Two 120 mm fans blow air up through the floor of a food machine's electrical base, and this wall closes the base's rear and lets the air out. Seen from outside and measured from the middle of its lower edge, it stands on a 40 mm frame tube between side walls whose inner faces are 313 mm to either side, meets a sill 155.4 mm up, and has a 50 mm square leg welded to its outer face, centred 291 mm to the right. It needs at least 80 cm² of opening that a 12 mm test finger can't enter, with the lowest 30 mm closed against water on the floor; 60 are made a year.

This is a flat 304 sheet, 2 mm thick, 626 mm wide and 155.4 mm high. Its four edges are welded to their neighbours, so it needs no flanges and no bending, only the laser.

The air leaves through 18 round-ended slots, 6 mm high and 86 mm long, in three columns of six. Each opens 5.1 cm², together 91 cm². At 6 mm they keep out the test finger, and 10 mm of sheet stays between rows. The lowest slot begins 37 mm up, above the closed strip. The columns are centred 180 and 60 mm to the left and 60 mm to the right, so the sheet stays whole where the leg is welded on.

The model, in build123d:

```python
"""Rear wall."""

import math
from build123d import *

FRAME_TOP = 200
BASE_REAR = 675
WALL_X = 316
WALL_T = 3
DECK_Z = 355
DECK_FALL = 0.5
SILL_Z = -5.5
CUT = Mode.SUBTRACT


def sin(degrees):
    return math.sin(math.radians(degrees))


def tan(degrees):
    return math.tan(math.radians(degrees))


def outline(*corners):
    """A closed sketch through corners (u, v) or (u, v, radius)."""
    points, ends = [Vector(*c[:2]) for c in corners], []
    for k, corner in enumerate(corners):
        here, radius = points[k], corner[2] if len(corner) > 2 else 0
        back, on = (points[k - 1] - here).normalized(), (points[(k + 1) % len(points)] - here).normalized()
        half = back.get_angle(on) / 2
        reach, bulge = radius / tan(half), radius / sin(half) - radius
        ends.append([here + back * reach, here + (back + on).normalized() * bulge, here + on * reach] if radius else [here])
    edges = []
    for this, following in zip(ends, ends[1:] + ends[:1]):
        if len(this) == 3:
            edges.append(Edge.make_three_point_arc(*this))
        if (following[0] - this[-1]).length > 1e-6:
            edges.append(Edge.make_line(this[-1], following[0]))
    return Face(Wire(edges))


def rect(u0, u1, v0, v1, radius=0):
    return outline((u0, v0, radius), (u1, v0, radius), (u1, v1, radius), (u0, v1, radius))


def slot(width, u0, u1, v0, v1):
    """A round-ended slot whose end centres span u0..u1 or v0..v1."""
    return rect(u0 - width / 2, u1 + width / 2, v0 - width / 2, v1 + width / 2, width / 2)


def pad(sketch, axis, start, end, mode=Mode.ADD, at=Location()):
    """Extrudes sketches along x (drawn in y, z), y (drawn in x, z) or z (drawn in x, y)."""
    low, high = sorted((start, end))
    plane = {"x": Plane.YZ.offset(low), "y": Plane.XZ.offset(-high), "z": Plane.XY.offset(low)}[axis]
    plane = Plane(at * plane.location)
    faces = sketch if isinstance(sketch, list) else [sketch]
    extrude([plane * face for face in faces], amount=high - low, dir=plane.z_dir, mode=mode)


def block(x0, x1, y0, y1, z0, z1, mode=Mode.ADD):
    pad(rect(x0, x1, y0, y1), "z", z0, z1, mode)


y = BASE_REAR - 2
vented = True

half, top = WALL_X - WALL_T, DECK_Z - FRAME_TOP + SILL_Z + y * tan(DECK_FALL)
with BuildPart() as part:
    block(-half, half, 0, 2, 0, top)
    if vented:
        pad([slot(6, x - 40, x + 40, z, z) for x in (-180, -60, 60) for z in range(40, 121, 16)], "y", 0, 2, CUT)

result = part.part
```
